- Carries a wire feeder behind a robot's elbow, by way of an upright steel post.
- Datum: centre of the machined face under the elbow, which looks down. x runs to the rear, z up.
- That face has four M8 threads, 70 mm apart along x and 30 mm across.
- The post is 8 mm plate, in line with x, 20 to 28 mm to one side. Its lower edge runs from x=135, z=16 to x=184, z=27.
- Feeder, valves and fittings weigh about 4 kg, centred near x=116, z=236.
- With shoulder and elbow both at 225°/s, weight and swing together reach about 150 N, in changing directions.
- Welding spatter. 800 a year.

The post's edge slopes and lies above the mounting face, so a flat bar would miss it. I laser cut a strip 242 × 70 mm from 8 mm S235 and bend it up 13°, 68 mm behind the face's centre. That is clear of the screws, and the slope then meets the post along its whole edge.

The load's lever is long, because the feeder sits high. From the rear pair of screws to its centre is about 250 mm, so 150 N gives 37 N m. The two 9 mm holes leave 52 mm of width there: 37,000 / (52 × 8²/6) = 67 MPa, which S235 carries with room for fatigue.

The strip reaches 7 mm past the post's outer side, which leaves a ledge for the fillet weld. Both plates are 8 mm, so they heat alike. The inside bend radius is 12 mm. Arm and post are painted after welding, in two colours.

The part in build123d (millimetres):

```python
"""Feeder arm. z=0 is its underside; the centre of the mounting face, the brief's datum, lies at z=8."""

import math
from build123d import *

CLEARANCE = {3: 3.4, 4: 4.5, 5: 5.5, 6: 6.6, 8: 9, 10: 11, 16: 18}
BEND_K = 0.43  # neutral layer on the brake
AUXILIARY_SCREWS = (70, 30)
FEEDER_ARM_T = 8
FEEDER_ARM_BEND = (68, 13)
THICK_BEND_R = 12  # inside radius in 8 mm plate
WAYS = {"+X": Vector(1, 0, 0), "-X": Vector(-1, 0, 0), "+Y": Vector(0, 1, 0), "-Y": Vector(0, -1, 0), "+Z": Vector(0, 0, 1), "-Z": Vector(0, 0, -1)}
ORIGIN = (0, 0, 0)


def plane(at, up):
    return Plane(origin=at, x_dir=WAYS["+Y" if up[1] == "X" else "+X"], z_dir=WAYS[up])


def grid(at, up, size):
    """The four corners of a bolt rectangle."""
    return [plane(at, up).from_local_coords((i * size[0] / 2, j * size[1] / 2)) for i, j in ((-1, -1), (1, -1), (1, 1), (-1, 1))]


def contour(circles, inset=0):
    """An outline of arcs (x, y, r), anticlockwise, joined by their tangents; a negative radius is a hollow."""
    arcs = [(Vector(x, y), r - inset) for x, y, r in circles]
    if len(arcs) == 1:
        with BuildSketch() as disc:
            with Locations(arcs[0][0]):
                Circle(arcs[0][1])
        return disc.sketch
    tangents = []
    for (a, ra), (b, rb) in zip(arcs, arcs[1:] + arcs[:1]):
        heading = math.atan2((b - a).Y, (b - a).X) + math.asin((ra - rb) / (b - a).length)
        outward = Vector(math.sin(heading), -math.cos(heading))
        tangents.append((a + outward * ra, b + outward * rb))
    with BuildSketch() as outline:
        with BuildLine():
            for (start, end), (following, _) in zip(tangents, tangents[1:] + tangents[:1]):
                Line(start, end)
                TangentArc(end, following, tangent=end - start)
        make_face()
    return outline.sketch


def oblong(size, r, at=(0, 0)):
    """The corner arcs of a rounded rectangle."""
    return [(at[0] + i * (size[0] / 2 - r), at[1] + j * (size[1] / 2 - r), r) for i, j in ((-1, -1), (1, -1), (1, 1), (-1, 1))]


def pierce(spots, d):
    """Round holes in the sketch being built."""
    with Locations(*spots):
        Circle(d / 2, mode=Mode.SUBTRACT)


def feeder_arm_flat():
    with BuildSketch() as flat:
        add(contour(oblong((242, 70), 6, (75, 0))))
        pierce(grid(ORIGIN, "+Z", AUXILIARY_SCREWS), CLEARANCE[8])
    return flat.sketch


flat = feeder_arm_flat()
thickness = FEEDER_ARM_T
radius = THICK_BEND_R
bends = [FEEDER_ARM_BEND]

place, start = Location(), -1000
with BuildPart() as sheet:
    for x, angle in [*bends, (1000, 0)]:
        allowance = math.radians(abs(angle)) * (radius + BEND_K * thickness)
        end = x - allowance / 2
        with BuildSketch(mode=Mode.PRIVATE) as leg:
            add(flat)
            with Locations(((start + end) / 2, 0)):
                Rectangle(end - start, 2000, mode=Mode.INTERSECT)
        flange = extrude(leg.sketch, thickness, dir=(0, 0, 1), mode=Mode.PRIVATE)
        add(place * flange)
        if angle:
            pivot = Vector(end, 0, thickness + radius if angle > 0 else -radius)
            add(place * revolve(flange.faces().sort_by(Axis.X)[-1], Axis(pivot, (0, -angle, 0)), abs(angle), mode=Mode.PRIVATE))
            place, start = place * Pos(pivot) * Rot(0, -angle, 0) * Pos(-pivot) * Pos(-allowance, 0, 0), end + allowance

result = sheet.part
```
